As the deck of a crystal puller's crucible carriage, this part carries 12 kN on a spindle whose axis stands 150 mm in front of an upright saddle plate 300 mm wide. With x pointing away from the saddle, a 100 mm shaft passes through at the origin; on top sits the flange of a vacuum bellows (256 mm across, six M8 on 234 mm from 30°, sealing at 202 mm), and below hang the spindle housing (270 mm across, six M10 on 244 mm from 0°) and three 25 mm posts, each on an M10 screw, at (-112, -112), (0, 152) and (152, -35). A sheet-metal belt guard fits round the edge at x = 175, y = -232 and y = 170, on two M6 screws a side; 200 are made a year.

One plate has to seal a bellows above, hold a spindle below and stand out from the saddle. The ring between bore and bellows seal lies in vacuum, where paint would give off gas, so the plate is bare 304L. It is cut by plasma. Its faces, bore and holes are machined after it is welded to the saddle, because welding would pull finished faces out of true.

At the saddle the load gives 12 kN x 150 mm = 1.8 kN m. On a root 300 mm wide and 40 mm thick that is 22.5 MPa.

The M8 holes go 20 mm down and the M10 holes 22 mm up, so in line they would meet inside 40 mm. The 30° between the two circles keeps them apart, and all twelve stay blind.

The 110 mm bore clears the shaft by 5 mm all round. The outline follows the guard, whose screws enter the front and rear edges. The posts' screw heads are sunk 20 mm.

The model, in build123d:

```python
"""Table."""

from build123d import *

CLEAR = {4: 4.5, 6: 6.6, 8: 9, 10: 11, 12: 13.5, 16: 17.5, 20: 22, 24: 26}
CENTRE = ((0, 0),)


def circle(d, n, start=0, about=(0, 0)):
    """n places on a pitch circle."""
    return [(about[0] + x, about[1] + y) for x, y in (polar(d / 2, start + 360 * k / n) for k in range(n))]


def grid(us, vs):
    return [(u, v) for u in us for v in vs]


BELLOWS_SCREWS = circle(234, 6, 30)
TABLE_T = 40
STAND_FACE = -225
SADDLE_FACE = STAND_FACE + 75
HOUSING_SCREWS = circle(244, 6)
MOTOR_PLATE_Z, MOTOR_PLATE_T = -365, 20
MOTOR_POSTS = [(-112, -112), (0, 152), (152, -35)]
CARRIAGE_X = 175
CARRIAGE_YS = (-232, 170)
CARRIAGE_CORNER = 20
GUARD_SCREWS = grid((-100, 70), [-TABLE_T / 2]) + [(70, MOTOR_PLATE_Z + MOTOR_PLATE_T / 2)]


def prism(sketch, a, b, axis="Z", mode=Mode.ADD):
    """Extrudes a sketch from a to b along an axis. It is drawn in (y, z) for X, (x, z) for Y and (x, y) for Z."""
    plane = {"X": Plane.YZ.offset(a), "Y": Plane.XZ.offset(-b), "Z": Plane.XY.offset(a)}[axis]
    extrude(plane * sketch, b - a, dir=plane.z_dir, mode=mode)


def outline(*corners):
    """A polygon; a third number rounds that corner."""
    points = [c[:2] for c in corners]
    clockwise = sum(p[0] * q[1] - q[0] * p[1] for p, q in zip(points, points[1:] + points[:1])) < 0
    with BuildSketch(mode=Mode.PRIVATE) as sketch:
        Polygon(*(points[::-1] if clockwise else points), align=None)
        for u, v, radius in (c for c in corners if len(c) == 3):
            fillet(sketch.vertices().sort_by_distance((u, v, 0))[0], radius)
    return sketch.sketch


def boss(d, a, b, at=CENTRE, axis="Z", mode=Mode.ADD):
    with BuildSketch(mode=Mode.PRIVATE) as sketch:
        with Locations(*at):
            Circle(d / 2)
    prism(sketch.sketch, a, b, axis, mode)


def bore(d, a, b, at=CENTRE, axis="Z"):
    boss(d, a, b, at, axis, Mode.SUBTRACT)


def carriage_corners(back, grow=0):
    front, rear = CARRIAGE_YS[0] - grow, CARRIAGE_YS[1] + grow
    return [(back, front), (CARRIAGE_X + grow, front, CARRIAGE_CORNER + grow), (CARRIAGE_X + grow, rear, CARRIAGE_CORNER + grow), (back, rear)]


def guard_threads(places):
    front, rear = CARRIAGE_YS
    bore(6, front, front + 18, places, "Y")
    bore(6, rear - 18, rear, places, "Y")


with BuildPart() as part:
    prism(outline(*carriage_corners(SADDLE_FACE)), -TABLE_T, 0)
    bore(110, -TABLE_T, 0)
    bore(8, -20, 0, BELLOWS_SCREWS)
    bore(10, -TABLE_T, 22 - TABLE_T, HOUSING_SCREWS)
    bore(CLEAR[10], -TABLE_T, 0, MOTOR_POSTS)
    bore(18, -TABLE_T / 2, 0, MOTOR_POSTS)
    guard_threads(GUARD_SCREWS[:2])

result = part.part
```
